- The tongue of a quarter-turn lock on a sheet-metal door: it swings in behind a fixed lip and holds the door shut.
- Datum: the lock's axis, and the rear plane of the lip.
- The lock's spindle has an 8 mm square, with an M6 thread and nut behind it.
- The lip begins 19 from the axis and its wall ends at 30.2. The tongue's front runs in the lip's rear plane with no nominal gap, and must find its way in if the door stands up to 1 proud.
- On three of the four, a magnet 10 across is glued to the back, 24 from the axis, to work a door switch.
- Someone may pull the locked door with 100 N.
- Four in each machine, 1,200 a year.

A flat bar will do, provided it can ride over the lip. It reaches 35 from the axis, so it covers the lip's full depth. It is 18 wide, which leaves 4 each side of the magnet and 4.9 beside the 8.2 square hole.

Thickness comes from the pull. With 100 N at the lip's far side, 30 out, the moment at the edge of the square hole is 100 x 26 = 2,600 N mm. Beside the hole 9.8 of width is left, and lead-ins thin its outer edges. At 3 mm the section modulus there is about 11 mm³, so the stress is 2,600 / 11 = 236 MPa. Soft DC01 may yield at that, so a pull test must decide. At 2 mm it would be 398 MPa even without the lead-ins, and the cam would bend.

With no gap behind the lip, a square edge would butt against it. Both long edges therefore have a lead-in, 1 deep at 20 degrees, so the cam draws the door in from either direction of turn. The blank is laser-cut with 5 mm corners, the lead-ins are machined, and the piece is tumbled and zinc plated.

The part in build123d (millimetres):

```python
"""Lock cam."""

import math
from build123d import *

THICK = 3
CAM = 35
CAM_W, CAM_RAMP, CAM_ANGLE = 18, 1, 20  # a lead-in on each edge


def block(x, y, z, mode=Mode.ADD):
    """A box between the given limits."""
    with Locations((min(x), min(y), min(z))):
        Box(abs(x[1] - x[0]), abs(y[1] - y[0]), abs(z[1] - z[0]), align=Align.MIN, mode=mode)


def both(size):
    return -size / 2, size / 2


def outline(points, radii=()):
    """A polygon, with a radius at each corner that has one."""
    turn = sum(a[0] * b[1] - a[1] * b[0] for a, b in zip(points, [*points[1:], points[0]]))
    with BuildSketch() as shape:
        Polygon(*(points if turn > 0 else points[::-1]), align=None)
        for point, radius in zip(points, radii):
            if radius:
                fillet(shape.vertices().sort_by_distance((*point, 0))[0], radius)
    return shape.sketch


reach = CAM

half, run = CAM_W / 2, CAM_RAMP / math.tan(math.radians(CAM_ANGLE))
with BuildPart() as bar:
    block(both(CAM_W), (-half, reach), (-THICK, 0))
    fillet(bar.edges().filter_by(Axis.Z), 5)
    for side in (-1, 1):
        extrude(Plane.XZ * outline([(side * half, -CAM_RAMP), (side * half, 0), (side * (half - run), 0)]), amount=reach, both=True, mode=Mode.SUBTRACT)
    Box(8.2, 8.2, 2 * THICK, mode=Mode.SUBTRACT)

result = bar.part
```
